A removal latch straddles the arm of an oven door hinge and swings 25° on this rivet.
- Stack from the near side: latch cheek 2 mm (4 mm hole), arm 3 mm (4 mm hole), wave washer for M4, latch cheek 2 mm (3 mm hole).
- The washer must be squeezed into 0.7 mm, so that its friction holds the latch where the user puts it. Setting the rivet must not change that gap.
- With the door off, the rivet carries about 550 N across its axis, shared by the two cheeks.
- It stays in place for the oven's life, at up to 130 °C.
- 500,000 are needed a year.

The gap decides the shape. An ordinary rivet would pull the cheeks together and flatten the washer by an uncertain amount. Here a 3.8 mm shank, 5.7 mm long, covers the near cheek, the arm and the 0.7 mm gap. It ends in a shoulder against the far cheek. Only the 2.8 mm tail passes through that cheek, and it is set into a head 4.2 mm across and 0.8 mm high.

At the shoulder the far cheek's half of the load bends the tail at 275 × 1 / 2.16 = 128 MPa. Cold-heading steel C10C carries this and is soft enough to set, so the rivet needs no hardening. It is cold headed, tumbled and zinc plated. The near head is 5.5 mm across and 1 mm high, and covers the 4 mm hole.

The part in FreeCAD (millimetres):

```python
"""Latch rivet."""

import FreeCAD as App
import Part
from FreeCAD import Vector

PLAY = 0.2
ARM_T = 3
LATCH_D = 4
LATCH_T = 2
LATCH_TAIL_D, WASHER_GAP = 3, 0.7  # a wave washer beside the arm keeps the latch where it is put
LATCH_RIVET_SHANK = [(LATCH_D - PLAY, LATCH_T + ARM_T + WASHER_GAP), (LATCH_TAIL_D - PLAY, LATCH_T)]
SMALL_HEAD = (5.5, 1)
LATCH_SET_HEAD = (4.2, 0.8)
HEAD_R = 0.5


def stepped(steps, top):
    """A round piece of (diameter, length) steps, from z = top downward."""
    parts = []
    for d, length in steps:
        top -= length
        parts.append(Part.makeCylinder(d / 2, length, Vector(0, 0, top)))
    return parts[0].multiFuse(parts[1:])


head = SMALL_HEAD
shank = LATCH_RIVET_SHANK
set_head = LATCH_SET_HEAD

half = sum(length for _, length in shank) / 2
top = half + head[1]
bottom = -half - set_head[1]

rivet = stepped([head, *shank, set_head], top)
rims = [
    e for e in rivet.Edges
    if abs(e.CenterOfMass.z - top) < 0.01 or abs(e.CenterOfMass.z - bottom) < 0.01
]
result = rivet.makeFillet(HEAD_R, rims)
Part.show(result)
```
